A cover closes an opening in the right-hand wall of a bakery machine, 162 mm wide and from 12 to 88 mm high. Behind it a driven arm runs to and fro, at its nearest 110 mm inside the wall; hands must be kept from it. Design its lower half: the floor, the rear wall and the outer end.

Datum: the cabinet wall, the cover's centre line, and its underside. The upper half is folded from 2 mm stainless 304. Its front wall stands on your floor, outer face 96 mm in front of the centre line. Its roof rises to the rear at 9 degrees, from 179 mm at the front face to 209 mm at the rear face, also 96 mm from the centre line. There it turns down to a joint at 145 mm. It runs out to 317 mm from the cabinet and is open at that end. Over the first 46 mm from the cabinet it is cut down to 123 mm, so it has no roof there.

For service, the cabinet's top is lifted until its underside is at 125 mm, then slid 44 mm over the cover. The halves are joined for good. No load but a leaning hand; wiped down daily. We make 100 machines a year.

All three faces come from one sheet of 2 mm stainless 304, the same metal as the upper half, so the two can be TIG welded. It is laser cut and folded with an inside radius of 2.5 mm; the corner between rear wall and end is welded.

The floor runs 10 mm past the front wall of the upper half. That ledge gives room for a fillet weld from outside. The rear wall rises to 145 mm and meets the upper half edge to edge.

The end plate covers the open end at 317 mm. It is 192 mm wide, and its top follows the 9 degree roof, so one weld runs up its sides and along its top.

For the first 46 mm from the cabinet the rear wall is only 123 mm high. The lifted top then slides across with 2 mm to spare. Left open, the step would be a hole of 46 mm by 188 mm, and a hand could go down it and through the wall's opening to the driven arm. So a second 2 mm sheet of the same steel, folded to an L, is welded in: a flat across the step with its upper face at 123 mm, and an upright 46 mm from the cabinet that closes the end of the upper half from the step to the roof. The lifted top clears both by 2 mm, and the bend between them by 1.8 mm.

The flat starts 2 mm from the cabinet, so that the top can rise past it. When the top is down, its upper face is at 115 mm, and a slit 6 mm high stays under the flat. It admits no more than a fingertip, and the arm is 110 mm behind the wall.

The upper half also carries a hood, over a slot 40 mm wide in its roof. The hood is open toward the cabinet, 49 mm wide and 52 mm high, and a hand could still get in there. Its designer is asked to close that end with a welded plate of 1.5 mm stainless 304, no nearer to the cabinet than 46 mm. Until that is done, the machine must not run with this cover.

CAD program (CadQuery, mm):

```python
"""Cover floor."""

from math import radians, tan
import cadquery as cq

BEND_R = {1: 1, 1.5: 1.6, 2: 2.5, 3: 4, 8: 13}
T = 2
TOP_Z = 1018
COVER_AT, COVER_L, COVER_W, COVER_H, COVER_SLOPE, COVER_STEP = (0, 260, 905), 319, 192, 194, 9, 46
COVER_SEAM = 145


def block(x0, x1, y0, y1, z0, z1):
    return cq.Workplane("XY", origin=(x0, y0, z0)).box(x1 - x0, y1 - y0, z1 - z0, centered=False)


def folded(workplane, points, t, width):
    """Sheet bent along the middle line through points."""
    (start, level), (corner, _), (_, top) = points
    inner, outer = corner - t / 2, corner + t / 2
    low, high = level - t / 2, level + t / 2
    r = BEND_R[t]
    return (
        workplane.moveTo(start, low)
        .lineTo(inner - r, low)
        .tangentArcPoint((outer, high + r), relative=False)
        .lineTo(outer, top)
        .lineTo(inner, top)
        .lineTo(inner, high + r)
        .tangentArcPoint((inner - r, high), relative=False)
        .lineTo(start, high)
        .close()
        .extrude(width)
    )


x, y, zone = COVER_L - T / 2, (COVER_W - T) / 2, BEND_R[T] + 2 * T
rise = COVER_W / 2 * tan(radians(COVER_SLOPE))

# floor and rear wall
floor = folded(
    cq.Workplane("YZ"), [(-COVER_W / 2 - 10, T / 2), (y, T / 2), (y, COVER_SEAM)], T, COVER_L - zone
)
wall = block(COVER_STEP, COVER_L - T - 0.2, y - T / 2, y + T / 2, zone, COVER_SEAM)
step = block(0, COVER_STEP, 0, COVER_W, TOP_Z + 10 - COVER_AT[2], 300)

flange = folded(
    cq.Workplane("XZ", origin=(0, COVER_W / 2 - zone, 0)),
    [(x - 20, T / 2), (x, T / 2), (x, 20)],
    T,
    COVER_W - zone - T - 1,
)
end = (
    cq.Workplane("YZ", origin=(COVER_L - T, 0, 0))
    .polyline([
        (COVER_W / 2, zone),
        (-COVER_W / 2, zone),
        (-COVER_W / 2, COVER_H - rise),
        (COVER_W / 2, COVER_H + rise),
    ])
    .close()
    .extrude(T)
    .edges("|X")
    .fillet(4)
)

# closes the step and the end of the upper half above it; 0.5 mm short of that half's front wall and roof
level, upright, inside = TOP_Z + 10 - COVER_AT[2] - T / 2, COVER_STEP + T / 2, y - T / 2
under_roof = [(s, COVER_H - T - 0.5 + s * tan(radians(COVER_SLOPE))) for s in (0.5 - inside, inside)]
room = (
    cq.Workplane("YZ")
    .polyline([(inside, 0), (0.5 - inside, 0), *under_roof])
    .close()
    .extrude(COVER_L)
    .edges("|X")
    .fillet(3)
)
closing = folded(
    cq.Workplane("XZ", origin=(0, COVER_W / 2, 0)),
    [(2, level), (upright, level), (upright, COVER_H + rise)],  # the cabinet's top rises past its edge
    T,
    COVER_W,
).intersect(room)

result = floor.union(wall).cut(step).union(flange).union(end).union(closing)
```
